This piece closes a small gear train and carries the wheel's axle; two per toy, 400,000 a year. Datum: the axle's line and the gear carrier's outer face, X outward. Positions across are (Y, Z).

- Axle: 2.5 mm, with a 3.5 mm collar from X 4.85 to 5.45. Allow 0.15 mm of float.
- Two 1 mm gear pins at (5.59, -2.90) and (5.41, 2.97), ending at X 6.1. Their gears end at X 4.85.
- Output gear: 10 mm across, on the axle.
- The carrier's face is free from 77° to 286° round the axle, at radius 5.3 to 7.7, and can take holes, except at the motor pocket below.
- A motor can's back, 6 mm across, lies in an open pocket at (-3.55, -8.4), X -4. It must not creep out.
- Shells: bulkhead at X 6.3, then a 4.7 mm bore round the axle. A washer follows at X 11.1.

A cat puts 35 N across the axle here, or pulls it outward with 50 N.

One moulding can be plate, bearing and motor stop if all its bores are cored from the inner side. PA6 runs well on greased steel, so no separate bearing is needed.

The plate is 0.9 mm thick and ends 0.2 mm from the bulkhead, which leaves room for the nylon to swell. From it a 4.6 mm neck runs out along the axle. Its last 3 mm is the bearing: 35 / (2.5 x 3) = 4.7 MPa. Behind that the bore widens to hold grease. The collar sits in a recess, and a 50 N pull puts about 16 MPa on its floor.

A wall 1.1 mm thick stands 192° round the axle and lands on the carrier, except where it bridges the motor's pocket. Being more than half way round, it keeps the cover from tipping onto the gears when it is pressed on. Two 1.35 mm pegs hold it, 0.05 mm tight in 1.3 mm holes.

The pins slip into 1.01 mm holes in low bosses, which also stop the gears. A 9 mm finger stands 0.2 mm behind the motor.

The model, in CadQuery:

```python
"""Gear cover. Steadies the pins' outer ends; its neck is the axle's outer bearing and lies in the seam of the shells.

Here z runs outward along the axle from the toy's middle, so the carrier's outer face (X 0 in the brief) is at z = 8.6; x and y are the brief's Y and Z.
"""

import math
import cadquery as cq

DRAFT = 0.6  # ribs, posts and long cores
LEAD_IN = 0.3
RIB = 1  # at the tip
PUSH = 0.01
PLAY = 0.1
AXLE_RUN = 0.08
MODULE = 0.3
SPREAD = 0.02
PINION_TEETH, CLUSTER_TEETH, OUTPUT_TEETH = 9, 30, 32
MOTOR_AT, FIRST_RADIUS = (3.55, -8.4), 6.3
MOTOR_L = 12
MOTOR_X = 7.4
CHEEK_OUT = 8.6
GEARS_END = 13.45
END_PLAY, THRUST_D = 0.15, 2  # of the cluster gears, outward, and of the axle, each way; bosses on which the gears end
COVER_X, COVER_T, COVER_R = 13.8, 0.9, 7.7
LEG_RADIUS, LEG_ANGLES, LEG_D, FOOT_ANGLE = 6.5, (88, 205), 2.3, 280  # the wall from leg to foot stands more than half round the neck
LEG_PEG_D, LEG_PEG_H, LEG_PRESS = 1.3, 1.8, 0.05  # the shells' bulkheads keep the pegs home
FINGER_RADIUS, FINGER_D = 6.9, 1.5  # on each cover, behind the other side's motor
NECK_D, NECK_END, BEARING_L = 4.6, 19.4, 3
PIN_D = 1
AXLE_D = 2.5
AXLE_COLLAR_D, AXLE_COLLAR_T = 3.5, 0.6  # takes a pull on the wheel into the cover
SLOPE = math.tan(math.radians(DRAFT))


def polar(radius, angle):
    return radius * math.cos(math.radians(angle)), radius * math.sin(math.radians(angle))


def heading(a, b):
    return math.degrees(math.atan2(b[1] - a[1], b[0] - a[0]))


def centres(teeth):
    return MODULE * (PINION_TEETH + teeth) / 2 + SPREAD


def next_shaft(shaft, radius, distance):
    """The place at that radius from the axle and that distance from the shaft before."""
    r = math.hypot(*shaft)
    return polar(radius, heading((0, 0), shaft) + math.degrees(math.acos((r**2 + radius**2 - distance**2) / (2 * r * radius))))


FIRST_AT = next_shaft(MOTOR_AT, FIRST_RADIUS, centres(CLUSTER_TEETH))
SECOND_AT = next_shaft(FIRST_AT, centres(OUTPUT_TEETH), centres(CLUSTER_TEETH))
LEGS = [polar(LEG_RADIUS, a) for a in LEG_ANGLES]
FINGER_AT = polar(FINGER_RADIUS, 180 - heading((0, 0), MOTOR_AT))


def peg(d, height):
    """A peg from z = 0 downward, with a lead-in."""
    return cq.Workplane("XY").circle(d / 2).extrude(-height).faces("<Z").edges().chamfer(LEAD_IN)


def bore(d, length, lead_in=0.1):
    """A straight bore from z = 0, with a lead-in at that end."""
    return (
        cq.Workplane("XZ")
        .polyline([(0, 0), (d / 2 + lead_in, 0), (d / 2, lead_in), (d / 2, length), (0, length)])
        .close()
        .revolve(360, (0, 0), (0, 1))
    )


top, thrust = COVER_X + COVER_T, GEARS_END + AXLE_COLLAR_T + END_PLAY
under = cq.Workplane("XY", origin=(0, 0, COVER_X))

cover = (
    under.circle(COVER_R)
    .extrude(COVER_T)
    .union(cq.Workplane("XY", origin=(0, 0, top)).circle(NECK_D / 2).extrude(NECK_END - top))
    .faces(">Z")
    .edges()
    .chamfer(0.2)
)

# wall from the first leg to the foot, with a round end
half = (RIB + 0.1) / 2
start, middle = LEG_ANGLES[0], (LEG_ANGLES[0] + FOOT_ANGLE) / 2
wall = (
    under.moveTo(*polar(LEG_RADIUS + half, start))
    .threePointArc(polar(LEG_RADIUS + half, middle), polar(LEG_RADIUS + half, FOOT_ANGLE))
    .threePointArc(
        polar(math.hypot(LEG_RADIUS, half), FOOT_ANGLE + math.degrees(math.atan2(half, LEG_RADIUS))),
        polar(LEG_RADIUS - half, FOOT_ANGLE),
    )
    .threePointArc(polar(LEG_RADIUS - half, middle), polar(LEG_RADIUS - half, start))
    .close()
    .extrude(CHEEK_OUT - COVER_X, taper=DRAFT)
)
cover = cover.union(wall)
for leg in LEGS:
    cover = cover.union(under.moveTo(*leg).circle(LEG_D / 2).extrude(CHEEK_OUT - COVER_X, taper=DRAFT))
    cover = cover.union(peg(LEG_PEG_D + LEG_PRESS, LEG_PEG_H).translate((*leg, CHEEK_OUT)))

# finger that keeps the other side's motor on its shoulder
finger = under.moveTo(*FINGER_AT).circle(FINGER_D / 2).extrude(MOTOR_L - MOTOR_X + 2 * PLAY - COVER_X, taper=DRAFT)
cover = cover.union(finger)

for shaft in (FIRST_AT, SECOND_AT):
    cover = cover.union(under.moveTo(*shaft).circle(THRUST_D / 2).extrude(GEARS_END + END_PLAY - COVER_X))
    cover = cover.cut(bore(PIN_D + PUSH, top - GEARS_END, LEAD_IN).translate((*shaft, GEARS_END + END_PLAY)))

# recess for the axle's collar
cover = cover.cut(under.circle(AXLE_COLLAR_D / 2 + END_PLAY).extrude(thrust - COVER_X))
cover = cover.cut(bore(AXLE_D + AXLE_RUN, NECK_END - thrust, 0.15).translate((0, 0, thrust)))
relief = NECK_END - BEARING_L - thrust
grease = cq.Solid.makeCone(
    (AXLE_D + AXLE_RUN) / 2 + relief * SLOPE + 0.03,
    (AXLE_D + AXLE_RUN) / 2 + 0.03,
    relief,
    pnt=cq.Vector(0, 0, thrust),
)
cover = cover.cut(cq.Workplane(obj=grease))  # holds the grease

result = cover
```
